Two of these cross the underside of a generator's frame and carry its fuel tank. One of them also stands on the two castors.

Measured from the centreline, at the top face of the castor plates:

- Frame rails: 28 mm tubes at ±310 mm, axes 16 mm up, joined to this part for good
- Tank floor: flat, 24 mm up, 2 mm steel, 512 mm across the set, joined to this part for good
- Castor plates: 100 mm across the set by 85 mm along it, centred at ±195 mm, with M8 bolts at 80 x 60 mm; the bolt ends stand 13 mm above the plates, in M8 weld nuts 6.5 mm high that are welded inside this part before the tank covers them
- Each castor pushes up with 570 N, and 1,700 N in a jolt; its wheel swivels round the plate's centre, 36 mm away from it
- The second position has the same rails and tank but no castors
- Wet ground, outdoors
- 800 a year, two per set

A channel does both jobs: its flat web sits on the castor plates and its flanges reach up 24 mm to the tank. It is laser cut and folded from 3 mm S235, and coated with the frame.

If the rails took the whole castor load, with both wheels swung inward, the bending moment would be 1,700 N x (115 + 36) mm = 257 N m. Through the bolt holes the section has about 912 mm³, so 281 MPa, over the yield of 235: the channel alone would bend. The tank's floor, welded along both flanges, closes it into a box of about 4,800 mm³, which brings this down to 53 MPa. Beyond the tank's edge the channel is on its own, but there the moment is only 1,700 N x 54 mm = 92 N m, and without holes its 930 mm³ see 99 MPa. A flat 100 x 3 strip has only 150 mm³ and would fold.

The width of 100 mm leaves 88 mm flat between the bends, enough for the 85 mm plate. The flange ends are coped to the rails. Inside, the bolt ends stay 11 mm below the tank. The eight 9 mm holes are cut in both bearers, so there is one part to make and no way to mix them up.

The model, in FreeCAD:

```python
"""Tank bearer."""

import FreeCAD as App
import Part
from FreeCAD import Vector

HALF_W = 310
TUBE_D = 28
TUBE_R = TUBE_D / 2
RAIL_Z = 124
PLATE = 3
BEARER_L = 596
BEARER_H = 24
TANK_BEARER_W = 100
M8_CLEAR = 9
CASTOR_H = 108
CASTOR_HOLES = (80, 60)
CASTOR_Y = 195
SIDES = (-1, 1)


def grid(dx, dy):
    return [(i * dx / 2, j * dy / 2) for i in SIDES for j in SIDES]


def rounded_box(w, z, r):
    box = Part.makeBox(w, BEARER_L, height, Vector(-w / 2, -BEARER_L / 2, z))
    edges = [
        e
        for e in box.Edges
        if e.CenterOfMass.z < z + 1 and abs(e.tangentAt(e.FirstParameter).y) > 0.5
    ]
    return box.makeFillet(r, edges)


CASTOR_BOLTS = [(u, s * CASTOR_Y + v) for s in SIDES for u, v in grid(*CASTOR_HOLES[::-1])]
width = TANK_BEARER_W
height = BEARER_H
rail_height = RAIL_Z - CASTOR_H
holes = CASTOR_BOLTS
d = M8_CLEAR

# Folded channel: inside bend radius equals the plate thickness
channel = rounded_box(width, 0, 2 * PLATE)
inside = rounded_box(width - 2 * PLATE, PLATE, PLATE)

# Rail tubes that notch the ends of the flanges
tubes = [
    Part.makeCylinder(TUBE_R, 2 * width, Vector(-width, s * HALF_W, rail_height), Vector(1, 0, 0))
    for s in SIDES
]

bolts = [Part.makeCylinder(d / 2, height + 2, Vector(x, y, -1)) for x, y in holes]

result = channel.cut(inside).cut(tubes).cut(bolts)
Part.show(result)
```
